Background: a plug-in fan module is a stack of plastic frame, grille and fan that slides in a sheet-metal bay. This part wraps the stack, gives it a sliding surface and takes the pressure of the screws that clamp it.

Requirements, from the fan's axis, with y = 0 at the switch's rear face and positive inward:

1. The stack is 40 × 40 mm and ends at y = 49.5. Its frame begins at y = −1.
2. Bay walls stand at x = ±20.9, floor at z = −20.6, roof at z = 20.5. Leave 0.2–0.4 mm of play a side. A conductive gasket on top of the stack, 26 mm wide, presses on the roof.
3. Sprung latch legs, 13 mm high and centred on the axis, run outside the frame from y = 21 to the mouth.
4. Three 2.9 mm screws enter from inside at (16, ±16) and (−16, −16) and carry a pull of 50 N together. The 1 mm feet of the plug's bracket lie between the two lower heads and this part. Lamp wires pass the fourth corner.
5. The fan blows inward through a 38 mm bore.
6. 20,000 a year.

Only 0.9 mm lies between stack and bay wall on each side, so the wrap must be thin sheet. I take 0.5 mm galvanised steel with 0.1 mm of clearance to the stack. That makes the module 41.2 mm wide, with 0.3 mm of play a side.

The shape is a channel: a floor to slide on and two full-height sides. The top stays open, so the gasket can reach the roof and the little height left isn't used up. The stack slides in through the mouth.

Both sides are cut away over the middle 15 mm, from the mouth to y = 21, which frees the latch legs.

At the inner end three ears fold in behind the fan, each with a 3.2 mm hole. The screws press them flat on the fan's corners, so the 50 N pull squeezes them and doesn't bend them. They keep to the corners and hardly cover the bore. The fourth corner has no ear, for the wires.

At 20,000 a year it comes from a progressive die, ears bent first, then the sides.

The part in FreeCAD (millimetres):

```python
"""Fan carrier."""

import FreeCAD as App
import Part
from FreeCAD import Vector

FAN, FAN_L, FAN_HOLES, THIN = 40, 28, 32, 0.5              # 40 mm fan
FRAME_Y = 21
FAN_Y = FRAME_Y + THIN
EAR_Y = FAN_Y + FAN_L + THIN
EAR = (12.8, 19)
FAN_CORNERS = ((1, 1), (1, -1), (-1, -1))
FAN_SCREWS = [(x * FAN_HOLES / 2, z * FAN_HOLES / 2) for x, z in FAN_CORNERS]

side, floor, ear = FAN / 2 + 0.1 + THIN / 2, -(FAN + THIN) / 2, EAR_Y - THIN / 2
inside, outside = side - THIN / 2, side + THIN / 2
r_in, r_out = THIN, 2 * THIN                               # bend radii


def u_block(x, bottom, r):
    """Block from -x to x with its two long bottom edges rounded."""
    box = Part.makeBox(2 * x, ear - 1.5, FAN / 2 - bottom, Vector(-x, 0, bottom))
    edges = [
        e for e in box.Edges
        if abs(e.CenterOfMass.z - bottom) < 1e-6 and abs(abs(e.CenterOfMass.x) - x) < 1e-6
    ]
    return box.makeFillet(r, edges)


def ear_block(x, y, r):
    """Block out to x and y with the upright edge there rounded."""
    box = Part.makeBox(
        x - EAR[0], y - (ear - 2), EAR[1] - EAR[0], Vector(EAR[0], ear - 2, EAR[0])
    )
    edges = [
        e for e in box.Edges
        if abs(e.CenterOfMass.x - x) < 1e-6 and abs(e.CenterOfMass.y - y) < 1e-6
    ]
    return box.makeFillet(r, edges)


# U-shaped sheet around the fan
carrier = u_block(outside, floor - THIN / 2, r_out).cut(
    u_block(inside, floor + THIN / 2, r_in)
)

# Openings in both sides
carrier = carrier.cut(Part.makeBox(2 * FAN, FRAME_Y, 15, Vector(-FAN, 0, -7.5)))

# Bent ears that hold the fan screws
bent_ear = ear_block(outside, EAR_Y, r_out).cut(ear_block(inside, EAR_Y - THIN, r_in))
ears = []
for s, up in FAN_CORNERS:
    placed = bent_ear.copy()
    if s < 0:
        placed = placed.mirror(Vector(0, 0, 0), Vector(1, 0, 0))
    if up < 0:
        placed = placed.mirror(Vector(0, 0, 0), Vector(0, 0, 1))
    ears.append(placed)
carrier = carrier.multiFuse(ears)

# Screw holes
for x, z in FAN_SCREWS:
    carrier = carrier.cut(
        Part.makeCylinder(3.2 / 2, THIN, Vector(x, EAR_Y - THIN, z), Vector(0, 1, 0))
    )

result = carrier.removeSplitter()
Part.show(result)
```
